In a robot's wrist, this shaft carries a mitre gear at one end and a spur gear at the other, and passes 60 N m between them in starts. Distances run from the mitre pair's apex. The mitre gear, bore 20, reaches from 22 to 49.5 mm, with a 0.5 mm shim behind it; two taper roller bearings with a spacer, also bore 20, fill 50 to 100 mm; the spur gear's hub and teeth lie from 100 to 132 mm. The mating gear's fixings need everything nearer than 15 mm to the apex, and a cover stands at 146 mm. Each robot has two, which makes 300 a year, running in grease.

Everything on the shaft has the same bore, so I make it one Ø20 bar with a head. The Ø24 head, 3 mm thick, holds the mitre gear's front face. An M8 thread in the other end takes a screw and washer, which clamp gears, shim, bearings and spacer in one stack. The shaft stops 1 mm short of the spur gear's face, so that the washer bears on the gear.

Two keyways, 6 mm wide and 25 mm long, carry the torque. The worst section is the end of the one under the mitre gear. Its tooth force, about 2.4 kN, acts 23 mm away and bends 640 mm³ with 86 MPa; the twist adds 60 N m / 1,430 mm³ = 42 MPa. The bending reverses with every turn. Toughened 42CrMo4 bears about 500 MPa of that when smooth, but the notch at the keyway's end leaves only a third, some 165 MPa. Bending and twist together count as √(86² + 3 × 42²) = 113 MPa, so the shaft holds with nearly one and a half times the strength it needs, and should not be made thinner. The shaft is turned and ground, and the keyways are milled.

The part in CadQuery (millimetres):

```python
"""Cross shaft."""

import cadquery as cq

EDGE_BREAK = 0.5
CROSS_GEAR_END = 132
MITRE_FRONT = 22  # front face from the apex
CROSS_D, CROSS_KEY, CROSS_KEYS, CROSS_END = 20, (6, 12.5, 25), (36, 116), CROSS_GEAR_END - 1  # key: width, height over the axis, length

width, height, length = CROSS_KEY

# A round-ended key along z on +x, or its seat.
key_seats = (
    cq.Workplane("YZ", origin=(height - width, 0, 0))
    .pushPoints([(0, z) for z in CROSS_KEYS])
    .slot2D(length, width, 90)
    .extrude(width)
)

shaft = (
    cq.Workplane("XY", origin=(0, 0, MITRE_FRONT - 3))
    .circle(12)
    .extrude(3)
    .edges("%CIRCLE")
    .chamfer(EDGE_BREAK)
    .faces(">Z")
    .workplane()
    .circle(CROSS_D / 2 - 0.01)
    .extrude(CROSS_END - MITRE_FRONT)
    .faces(">Z")
    .edges()
    .chamfer(EDGE_BREAK)
    .faces(">Z")
    .workplane()
    .hole(8, 20)
    .cut(key_seats)
)

result = shaft
```
